Four of these go into each toy robot, 400,000 a year, to make the hand-posed shoulders and elbows click and hold an arm that pulls with 41 mN·m. The part slides without turning in a keyway through a wall about 2 mm thick, made of a 15.5 mm round opening with two opposite slots 3.2 mm wide and 18.3 mm across, around a pivot that tapers up to 6.5 mm. Take the tips of the mating teeth as datum: that ring has 16 tapered teeth, 0.8 mm high between radii of 4.8 and 7.5 mm, with a gap on the keyway's line at each rest position; the keyway's mouth is at most 0.2 mm behind, and a coil spring of 8.4 mm outside diameter pushes from the back with 10 N at rest, 15 N when the teeth ride over, and can extend 1.6 mm further while the joint is open.

Sixteen matching teeth give a click every 22.5°. Their flanks rise at about 46°, so 10 N at a mean radius of 6.15 mm holds 65 mN·m before friction, and about 100 mN·m with a friction coefficient of 0.2. Both exceed the arm's 41 mN·m.

The disc is 2.6 mm thick. While the joint is open the spring pushes it 1.8 mm out of the keyway, so 0.8 mm of its lugs stays inside and the disc can't turn out of place. When the teeth ride over, more than 1 mm of the lugs stays in the wall. The lugs are 3 mm wide and 18 mm across, with 0.5 mm chamfers at the back to find the slots. A 6.76 mm bore clears the pivot's thick end.

Acetal slides without grease and resists wear. Injection moulding forms teeth, bore and lugs in one shot, with the gate on the back, outside the spring.

CAD program (build123d, mm):

```python
"""Detent disc."""

import math
from build123d import *

SIDE = Plane.YZ
PLAN = Plane.XY
CUT = Mode.SUBTRACT


def both(half):
    """The whole outline from its half."""
    return half + [(-u, v, r) for u, v, r in reversed(half) if u]


DETENT_TEETH, DETENT_RING, DETENT_TOOTH, DETENT_THICK, DETENT_LUG = 16, (4.8, 7.5), 0.8, 2.6, (9, 3)
PIVOT_D = 6.2


def ring(plane, outline, height=0, side=1):
    """The outline as a wire with rounded corners, at a height or on a slope (height, at v, rise)."""
    level, at, rise = height if isinstance(height, tuple) else (height, 0, 0)
    points = [plane.from_local_coords((u, v, side * (level + rise * (v - at)))) for u, v, _ in outline]
    corners = []
    for before, point, after, (*_, radius) in zip(points[-1:] + points, points, points[1:] + points[:1], outline):
        back, ahead = (before - point).normalized(), (after - point).normalized()
        half = math.radians(back.get_angle(ahead)) / 2
        run = min(radius / math.tan(half), 0.48 * (before - point).length, 0.48 * (after - point).length)
        sag = run * (1 - math.sin(half)) / math.cos(half)
        corners.append((point + back * run, point + (back + ahead).normalized() * sag, point + ahead * run) if radius else (point,))
    edges = []
    for corner, following in zip(corners, corners[1:] + corners[:1]):
        edges += [Edge.make_three_point_arc(*corner)] if len(corner) == 3 else []
        edges.append(Edge.make_line(corner[-1], following[0]))
    return Wire(edges)


def face_teeth(plane, count, radii, height, phase=0):
    """A ring of tapered teeth that stand on the plane, for a detent or a slip clutch."""
    sections = []
    for radius in radii:
        pitch = 2 * radius * math.tan(math.pi / count)
        sections.append(ring(SIDE, both([(0.08 * pitch, height, 0), (0.39 * pitch, 0, 0)]), radius))
    tooth = Solid.make_loft(sections, ruled=True)
    return [plane.location * Rot(0, 0, phase + k * 360 / count) * tooth for k in range(count)]


reach, width = DETENT_LUG
with BuildPart() as part:
    with BuildSketch():
        Circle(DETENT_RING[1] + 0.15)
        Rectangle(2 * reach, width)
        Circle(PIVOT_D / 2 + 0.28, mode=CUT)
    extrude(amount=-DETENT_THICK)
    lug_edges = [edge for edge in part.edges().filter_by(Axis.X).group_by(Axis.Z)[0]]
    chamfer(lug_edges, 0.5)  # lead-ins for the keyway
    add(face_teeth(PLAN, DETENT_TEETH, DETENT_RING, DETENT_TOOTH))

result = part.part
```
